Each suspension arm of a mobile robot needs a soft end to its swing, both ways. An 8 mm shoulder screw stands on the arm, 74 mm from its pivot, and passes a fixed steel plate through a slot of 11 x 18 mm.

- At rest, 8 mm lie between the arm and the plate's underside.
- Above the plate, 11.5 mm lie between it and a 30 mm washer under the screw's head.
- The arm should stop after about 2 degrees upward and 4 degrees downward.
- One part for all four places, 1,200 a year. The upper ones must not drop onto the plate.
- Seldom, on an obstacle too high for the suspension, 2.8 kN presses on one pad.
- Oil and dust.

A plain rubber ring does it, die-cut from 5 mm NBR sheet, which stands oil. No mould is needed.

One thickness gives both stops. It leaves 3 mm under the plate and 6.5 mm above it. The pad's far edge is 74 + 15 = 89 mm from the pivot, where 2 degrees is 3.1 mm and 4 degrees is 6.2 mm.

The outside is 30 mm, as large as the washer that backs it. The slot takes part of the contact away and leaves about 530 mm², so 2.8 kN presses with 5.3 MPa. That squeezes the rubber hard, which I accept for a rare event and will test.

The bore is 7.7 mm on an 8 mm shoulder. The upper pad so grips the screw and stays up against its washer.

The part in FreeCAD (millimetres):

```python
"""Bump pad."""

import FreeCAD as App
import Part
from FreeCAD import Vector

HANGER_D = 8
BUMP_D = 30
BUMP_T = 5
BUMP_BORE = HANGER_D - 0.3

pad = Part.makeCylinder(BUMP_D / 2, BUMP_T)
bore = Part.makeCylinder(BUMP_BORE / 2, BUMP_T)

result = pad.cut(bore)
Part.show(result)
```
